This lid closes the battery bay under the tail of a floor-cleaning robot. Datum: floor below the body's centre, z up, y rearward, mm.

- Opening: half width 55.8 from y 77.3, widening between y 97 and 104 to 59.8, then out through the rear rim up to z 33.3.
- Flush outside: flat at z 14 to radius 110, then a 25 mm arc.
- Available holds: chassis floor, top at z 16, with slots beside the opening to x ±58.4, y 81 to 103; dents 0.8 deep at x ±31, y 65.4; a ledge 22 wide, top z 21, free from y 111.8 to 115.5.
- Carries a 102 × 29 × 43.5 pack of 290 g, centred at y 95, underside z 18.5; 455 N in a dropped parcel.
- Lets out 4 litres of air a second.
- Stops the robot tipping back, yet clears 7.5 mm steps.
- Opens without tools. 100,000 a year.

The pack's 455 N rules out hanging the lid on snaps. It slides forward instead, so that rigid holds engage: two side tabs over the chassis floor and a hook over the rear ledge. By lever the tabs take about 330 N. Each is 14 mm long. Beside it 166 N at 4 mm bends some 20 mm of the plate to 60 MPa, close to what ABS stands, so the drop must be tested. Two front tongues, 1.3 thick, click into the dents and flex when the owner pushes.

The lid is moulded in ABS with a 1.8 mm wall that follows the body. Four ribs carry the pack at z 18.5 and leave a gap for air, which leaves through ten rows of slots 1.9 mm wide. Two hollow skids reach down to z 8.5. They catch the tail and clear a 7.5 mm step by 1. Raised grips and an arrow show where to push.

CAD program (CadQuery, mm):

```python
"""Battery cover."""

import math
import cadquery as cq

WALL = 2
LEAST_DRAFT = 0.6
SEAM_GAP = 0.3  # round covers and lids
BODY_R = 135
BELLY_Z = 14
SEAM_Z = 39
BILGE_R = 25  # lower edge
COVER_T = 1.8
BATTERY_COVER = [(55.5, 77.6, 3), (55.5, 97, 6), (59.5, 104, 6), (59.5, 140)]
BATTERY_COVER_TOP = 33
TONGUE_X = 31
TONGUE_W = 10
TONGUE_L = 14
DETENT = 0.8
SIDE_TAB_Y, TAB_T, PACK_REST_XS = (81, 95), 2.2, (15.4, 49.9)
REAR_HOOK_W, REAR_LEDGE_Y, REAR_LEDGE_Z = 20, 115.5, 21
SLOT_XS, SLOT_W, SLOT_START, SLOT_BRIDGES = (3.9, 11.6, 19.2, 39.5, 47.2), 1.9, 85.5, (93.5, 105)
SLOT_BRIDGE_RS = (117.5, 128)
SKID_X, SKID_Y, SKID_W, SKID_L = 29, 101.5, 8.4, 24
SKID_Z = 8.5  # the skids clear a 7.5 mm step that the wheels have come down from
GRIP_X, GRIP_YS, ARROW_W, ARROW_Y = (33, 45), (80, 82, 84), 19, (79.3, 85)
CELL_D = 14.5
PACK_Y = 95
PACK_Z = 18.5
PACK_W = 2 * CELL_D
HOOD_REAR = 110.2

SIDES = (1, -1)


def bilge_shell():
    flat_r, inner_r = BODY_R - BILGE_R, BILGE_R - COVER_T
    diagonal = math.sqrt(0.5)
    return (
        cq.Workplane("XZ")
        .moveTo(0, BELLY_Z)
        .lineTo(flat_r, BELLY_Z)
        .threePointArc((flat_r + BILGE_R * diagonal, SEAM_Z - BILGE_R * diagonal), (BODY_R, SEAM_Z))
        .lineTo(flat_r + inner_r, SEAM_Z)
        .threePointArc((flat_r + inner_r * diagonal, SEAM_Z - inner_r * diagonal), (flat_r, BELLY_Z + COVER_T))
        .lineTo(0, BELLY_Z + COVER_T)
        .close()
        .revolve(360, (0, 0, 0), (0, 1, 0))
        .rotate((0, 0, 0), (0, 0, 1), -90)
    )


def battery_cover_plan():
    right = [corner[:2] for corner in BATTERY_COVER]
    outline = right + [(-x, y) for x, y in reversed(right)]
    plan = cq.Sketch().polygon([*outline, outline[0]])
    for x, y, radius in BATTERY_COVER[:3]:
        corners = cq.selectors.BoxSelector((-x - 1, y - 1, -1), (x + 1, y + 1, 1))
        plan = plan.vertices(corners).fillet(radius).reset()
    return plan


def battery_slots():
    """Exhaust slots, broken by bridges."""
    slots = cq.Workplane("XY", origin=(0, 0, BELLY_Z - 1))
    for x in SLOT_XS:
        arcs = [math.sqrt(radius ** 2 - x ** 2) for radius in SLOT_BRIDGE_RS]
        bridges = [y for y in SLOT_BRIDGES if y < arcs[0] - 6] + arcs
        for start, end in zip([SLOT_START - 0.6, *bridges], [*bridges, BODY_R + 2]):
            for side in SIDES:
                slots = slots.moveTo(side * x, (start + end) / 2).rect(SLOT_W, end - start - 1.2)
    return slots.extrude(BATTERY_COVER_TOP - 4 - (BELLY_Z - 1), taper=LEAST_DRAFT)


def skid_pads(width, length, start, end):
    """Ovals that narrow on their way down."""
    return (
        cq.Workplane("XY")
        .pushPoints([(side * SKID_X, SKID_Y) for side in SIDES])
        .slot2D(length, width, 90)
        .extrude(start - end, taper=3)
        .mirror("XY")
        .translate((0, 0, start))
    )


floor, (half, front, _) = BELLY_Z + COVER_T, BATTERY_COVER[0]

blank = (
    cq.Workplane("XY", origin=(0, 0, BELLY_Z - 0.1))
    .placeSketch(battery_cover_plan())
    .extrude(BATTERY_COVER_TOP - (BELLY_Z - 0.1), taper=LEAST_DRAFT)
)
cover = bilge_shell().intersect(blank)

# Hollow skids
cover = cover.union(skid_pads(SKID_W, SKID_L, BELLY_Z + 1.5, SKID_Z))
cover = cover.edges("<Z").fillet(2.8)
cover = (
    cover.edges()
    .filter(
        lambda edge: abs(abs(edge.Center().x) - SKID_X) < SKID_W
        and abs(edge.Center().y - SKID_Y) < SKID_L
        and BELLY_Z - 0.1 < edge.Center().z < BELLY_Z + 1
    )
    .fillet(COVER_T / 2)
)
hollows = skid_pads(SKID_W - 3.4, SKID_L - 3.4, floor + 1.5, SKID_Z + WALL).edges("<Z").fillet(COVER_T / 2)
cover = cover.cut(hollows)

cover = cover.cut(battery_slots())

arrow = (
    cq.Workplane("XY", origin=(0, 0, BELLY_Z - 1))
    .polyline([(-ARROW_W / 2, ARROW_Y[0]), (ARROW_W / 2, ARROW_Y[0]), (0, ARROW_Y[1])])
    .close()
    .extrude(1.5)
)
cover = cover.cut(arrow)

grips = (
    cq.Workplane("XY")
    .pushPoints([(side * (GRIP_X[0] + GRIP_X[1]) / 2, y) for side in SIDES for y in GRIP_YS])
    .slot2D(GRIP_X[1] - GRIP_X[0] + 1, 1)
    .extrude(0.5, taper=10)
    .mirror("XY")
    .translate((0, 0, BELLY_Z))
)
cover = cover.union(grips)

# Rests for the pack, front tongues, and two side tabs and a rear hook that carry it up to 160 times its weight
rests = (
    cq.Workplane("XY", origin=(0, 0, floor - 0.5))
    .pushPoints([(side * x, PACK_Y) for side in SIDES for x in PACK_REST_XS])
    .rect(1.3, PACK_W - 6)
    .extrude(PACK_Z - (floor - 0.5))
)
cover = cover.union(rests)

over = BELLY_Z + WALL + 0.1
back = half - TAB_T
side_tab = (
    cq.Workplane("XZ", origin=(0, SIDE_TAB_Y[1], 0))
    .polyline([
        (back - 0.6, floor - 0.5), (half, floor - 0.5), (half, over),
        (half + 2.3, over), (half + 2.3, over + TAB_T), (back, over + TAB_T),
    ])
    .close()
    .extrude(SIDE_TAB_Y[1] - SIDE_TAB_Y[0])
)
cover = cover.union(side_tab).union(side_tab.mirror("YZ"))

neck, lip, nib = REAR_LEDGE_Y + SEAM_GAP, REAR_LEDGE_Z + 0.1, HOOD_REAR + WALL + 0.2
hook = (
    cq.Workplane("YZ")
    .polyline([
        (neck, floor + 0.2), (neck + TAB_T + 0.3, floor + 0.7), (neck + TAB_T, lip + TAB_T),
        (nib, lip + TAB_T), (nib, lip + 0.6), (nib + 1, lip), (neck, lip),
    ])
    .close()
    .extrude(REAR_HOOK_W / 2, both=True)
)
cover = cover.union(hook)

tip = front - TONGUE_L
tongue = (
    cq.Workplane("YZ")
    .polyline([
        (front + 1.7, floor - 0.5), (front + 0.1, floor - 0.5), (front + 0.1, over),
        (tip + 2.4 + DETENT, over), (tip + 2.4, over - DETENT), (tip + 1.6, over - DETENT),
        (tip, over + 0.1), (tip, over + 1.3), (front + 1.7, over + 1.3),
    ])
    .close()
    .extrude(TONGUE_W / 2, both=True)
)
for side in SIDES:
    cover = cover.union(tongue.translate((side * TONGUE_X, 0, 0)))

result = cover
```
